Behind each boom of the drone, a lift motor and the clamp for the tail tube stand on a metal mount that carries all the load. They need a streamlined cover: 80 a year.

Measure from the motor's axis and its seat. The boom ends 85 mm ahead: 70 × 45 mm, corners 19, wall 1.2, centred 6 mm above the seat. The mount is 36 mm wide and 13.5 mm deep below the seat, and ends 145 mm aft. At the boom and at the tail tube's clamp it rises up to 25.5 mm above the seat. It has an M3 thread, 38 mm ahead, open from below. The motor is 80 mm across, stands on the seat and draws its air from below. Its four leads, and one for the tail, come out of the boom beside the mount.

The tail tube, 20 mm, lies 13.5 mm above the seat. The tail begins 265 mm aft with a section 38 × 31 mm. Three screws are worked from below: one on the centre line at 86 mm, two 14 mm to port at 124 and 138 mm.

The cover goes on from behind, before motor and tail. Only air and rain load it.

Since the mount takes thrust and tail loads, this is only a skin, 1.1 mm thick. It is printed in PA12 powder, because it swells and narrows again and has ledges inside, and then painted.

It begins as wide and high as the boom, whose rounded edges stand up to 1 mm proud of it, widens to 126 mm round the motor and tapers to the tail's section. It ends 264 mm behind the motor's axis, which leaves a gap of 1 mm to the tail: powder prints vary by about 0.3%, here 1 mm, and without the gap a long one would keep the tail from reaching its lock screw. A slot 36.6 mm wide lets it slide over the mount from behind. Two tongues then enter the boom by 12 mm and hold the front; one M3 screw from below holds the rest.

The motor stands in a well of 84 mm, 2 mm clear all round. Under it a vent of 62 mm stays open, so that air can pass up through the windings.

At the rear, a sleeve bored 20.4 mm and about 40 mm long guides the tail tube to its clamp, which nobody can see when fitting the tail. Three 8 mm holes below pass the driver to the clamp and lock screws.

The model, in CadQuery:

```python
"""Rear nacelle. Runs on as the tail cone, which guides the tail tube to its clamp; holes below pass the clamp's screws and the lock screw.

x points to port, y aft and z up. The motor's axis lies at x 0 and y 1482, its seat at z 349."""

import math
import cadquery as cq

CLEAR = {3: 3.4, 4: 4.5, 5: 5.5, 6: 6.6}  # clearance holes of metric screws
BOOM_Z = 355
BOOM = (70, 45, 19)
BOOM_WALL = 1.2
BOOM_YS = (185, 1397)
ROTOR_YS = (98, 1482)
NECK_Y, TAIL_TUBE_Z = 1747, 362.5
NECK_GAP = 1  # to the tail: a long print must not keep it from its lock screw
REAR_NACELLE = [(BOOM_YS[1], 35, BOOM_Z, 22.5, 3, 3), (1415, 45, 355.5, 27, 3, 2.8), (1440, 57, 356, 31, 3, 2.5), (1482, 63, 354.5, 32.5, 3, 2.4), (1524, 57, 356, 31, 3, 2.5),
                (1552, 45, 355.5, 26, 3, 2.7), (1582, 35, 355.5, 22.5, 3, 3), (1662, 27, 359.5, 18.5, 3, 3), (NECK_Y, 19, TAIL_TUBE_Z, 15.5, 2.8, 2.8)]
NACELLE_SKIN, TONGUE, WELL, VENT, NACELLE_SCREW = 1.1, 12, 84, 62, 38  # the nacelles are fairings and carry no load
MOTOR_Z = 349
MOUNT_WIDTH = 36
MOUNT_DEPTH = 13.5
TAIL_TUBE = (20, 17)
TAIL_TUBE_YS = (1576, 1892)
FERRULE = 16
TAIL_LOCK_Y = TAIL_TUBE_YS[0] - FERRULE / 2
TAIL_BLOCK = 24
CLAMP_YS = (1606, 1620)
CLAMP_X = 14


def station(rows, y):
    """The row at y, on curves that pass through the given rows and never overshoot them."""
    knots = [row[0] for row in rows]
    k = min(max(sum(knot <= y for knot in knots) - 1, 0), len(rows) - 2)
    step = knots[k + 1] - knots[k]
    t, out = (y - knots[k]) / step, []
    for values in list(zip(*rows))[1:]:
        rates = [(b - a) / (q - p) for a, b, p, q in zip(values, values[1:], knots, knots[1:])]
        slopes = [rates[0], *(2 * p * q / (p + q) if p * q > 0 else 0 for p, q in zip(rates, rates[1:])), rates[-1]]
        out.append((1 + 2 * t) * (1 - t) ** 2 * values[k] + t * t * (3 - 2 * t) * values[k + 1] + step * t * (1 - t) * ((1 - t) * slopes[k] - t * slopes[k + 1]))
    return out


def hull_point(rows, y, side, turn):
    """A point of a hull's section, turn radians round from its port side over the top (1) or the bottom (-1)."""
    half, mid, high, above, below = station(rows, y)
    power, c, s = above if side > 0 else below, math.cos(turn), math.sin(turn)
    r = (abs(c) ** power + abs(s) ** power) ** (-1 / power)
    return cq.Vector(half * r * c, y, mid + side * high * r * s)


def arch(rows, y, side, inset=0.0):
    """The upper (1) or lower (-1) half of a hull's section at y, inset from its outside."""
    step, points, ways = math.pi / 20, [], []
    for k in range(21):
        point = hull_point(rows, y, side, k * step)
        ways.append((hull_point(rows, y, side, (k + 0.01) * step) - hull_point(rows, y, side, (k - 0.01) * step)) * (1 / 0.02))
        out = cq.Vector(ways[k].z * side, 0, -ways[k].x * side * (0 < k < 20)).normalized()
        flare = (hull_point(rows, y + 0.1, side, k * step) - point).dot(out) / 0.1
        points.append(point - out * (inset * math.hypot(1, flare)))
    return cq.Edge.makeSpline(points, tangents=[ways[0], ways[-1]], parameters=list(range(21)), scale=False)


def ring(rows, y, inset=0.0):
    return cq.Wire.assembleEdges([arch(rows, y, 1, inset), arch(rows, y, -1, inset)])


def spread(first, last, count):
    return [first + (last - first) * k / (count - 1) for k in range(count)]


def hull(rows, first, last, inset=0.0, count=22):
    """The solid of a hull between two stations; the sections crowd toward its ends."""
    ys = [first + (last - first) * math.sin(turn) ** 2 for turn in spread(0, math.pi / 2, count)]
    return cq.Workplane(obj=cq.Solid.makeLoft([ring(rows, y, inset) for y in ys]))


def block(xs, ys, zs):
    """A box between two x, two y and two z."""
    size = [abs(b - a) for a, b in (xs, ys, zs)]
    return cq.Workplane("XY", origin=(min(xs), min(ys), min(zs))).box(*size, centered=False)


def rod(d, x, y, low, high):
    """An upright cylinder from one height to another."""
    return cq.Workplane("XY", origin=(x, y, low)).circle(d / 2).extrude(high - low)


def on_axis(d, first, last):
    """A cylinder on the tail tube's axis."""
    return cq.Workplane("XZ", origin=(0, last, TAIL_TUBE_Z)).circle(d / 2).extrude(last - first)


def boom_plug(inset, y, length):
    """The boom's section, inset from its outside, run forward from y."""
    return (
        cq.Workplane("XZ", origin=(0, y, BOOM_Z))
        .rect(BOOM[0] - 2 * inset, BOOM[1] - 2 * inset)
        .extrude(length)
        .edges("|Y")
        .fillet(BOOM[2] - inset)
    )


end, motor = BOOM_YS[1], ROTOR_YS[1]
half, under, screw = MOUNT_WIDTH / 2 + 0.3, MOTOR_Z - MOUNT_DEPTH, motor - NACELLE_SCREW

inside = hull(REAR_NACELLE, end + 8, NECK_Y - 3, NACELLE_SKIN, 26).cut(on_axis(TAIL_TUBE[0] + 2.8, NECK_Y - 40, NECK_Y))
room = (
    inside
    .union(boom_plug(BOOM_WALL + 2.2, end + 12, TONGUE + 13))
    .cut(rod(WELL + 2.4, 0, motor, MOTOR_Z + 10, 400))
    .cut(rod(10, 0, screw, 300, under))
)

# A fairing that slides over a motor mount until its two tongues are in the boom. Air passes through the motor and the vent under it.
tongues = boom_plug(BOOM_WALL + 0.15, end + 4, TONGUE + 4).faces("<Y").edges().chamfer(0.8)
part = (
    hull(REAR_NACELLE, end, NECK_Y - NECK_GAP, 0, 26)
    .union(tongues)
    .cut(room)
    .cut(rod(WELL, 0, motor, MOTOR_Z, 400))
    .cut(rod(VENT, 0, motor, 300, MOTOR_Z))
    .cut(block((-half, half), (end, end - TONGUE), (300, 400)))
    .cut(block((-half, half), (motor + 46, end), (under - 0.05, TAIL_TUBE_Z + TAIL_BLOCK / 2 + 0.2)))
)
for d, top in ((CLEAR[3], under), (7, under - 3)):
    part = part.cut(rod(d, 0, screw, 300, top))

part = part.cut(on_axis(TAIL_TUBE[0] + 0.4, NECK_Y - 41, NECK_Y + 1))
for x, y in ((0, TAIL_LOCK_Y), *[(CLAMP_X, y) for y in CLAMP_YS]):
    part = part.cut(rod(8, x, y, 300, BOOM_Z))

result = part
```
